In a circuit board conveyor, this wheel drives a flat belt, 4 mm wide and 1 mm thick, that carries one edge of the board; it turns in a 12 x 21 x 5 mm ball bearing, with an inner ring 14.9 mm across, in a 10 mm thick rail. Measured from the rail's face on the board side, the belt's middle runs 2.7 mm out and the bearing lies 5 to 10 mm in, behind an 18.5 mm bore; the belt's top runs 11 mm above the axis, and nothing beside it may touch the board. A hexagon shaft 8 mm across flats passes through and turns the wheel, which must slide along it by 250 mm when the rail is moved, under 50 N from the belt's two runs and up to 22 N of pull; 200 are needed a year.

The belt's height fixes the tread: 2 × (11 − 1) = 20 mm across. It is 4.5 mm wide for the 4 mm belt. A 21.5 mm flange guides the belt's free edge and stays 0.25 mm below its top, clear of the board. The rail's own face guards the other edge.

Behind the tread, a 14 mm shoulder passes the 18.5 mm bore and bears on the inner ring only. The 11.99 mm journal slides into the bearing, and a groove just beyond it takes a circlip, so the rail carries the wheel along.

The hexagon bore is 8.1 mm across flats, to slide. Its corners reach 9.35 mm, which leaves 1.07 mm of wall under the 11.5 mm groove. The outside is turned from bar and the hexagon is then broached. Stainless 303 cuts cleanly and needs no plating, which sliding would wear off.

The model, in FreeCAD:

```python
"""Drive pulley."""

import math
import FreeCAD as App
import Part
from FreeCAD import Vector

SIDE_T = 10
ROLLER_D = 20
DRIVE_PULLEY = [(21.5, -6.5), (21.5, -5), (ROLLER_D, -5), (ROLLER_D, -0.5), (14, -0.5), (14, 5), (11.99, 5), (11.99, 12.5), (11, 13)]  # (diameter, z)
CIRCLIP_GROOVE = (11.5, SIDE_T, 1.1)  # DIN 471, 12 x 1, just outside the rail
HEX_BORE = 8.1


def turned(profile):
    """Revolves a profile of (diameter, z) about z."""
    points = [Vector(d / 2, 0, z) for d, z in profile]
    face = Part.Face(Part.makePolygon(points + points[:1]))
    return face.revolve(Vector(0, 0, 0), Vector(0, 0, 1), 360)


def hexagon(across, z, height):
    radius = across / 2 / math.cos(math.pi / 6)
    points = [Vector(radius * math.cos(i * math.pi / 3), radius * math.sin(i * math.pi / 3), z) for i in range(6)]
    face = Part.Face(Part.makePolygon(points + points[:1]))
    return face.extrude(Vector(0, 0, height))


def make_drive_pulley():
    d, z, width = CIRCLIP_GROOVE
    pulley = turned([(0, DRIVE_PULLEY[0][1]), *DRIVE_PULLEY, (0, DRIVE_PULLEY[-1][1])])
    pulley = pulley.cut(turned([(d, z), (13, z), (13, z + width), (d, z + width)]))
    return pulley.cut(hexagon(HEX_BORE, -10, 30))


result = make_drive_pulley()
Part.show(result)
```
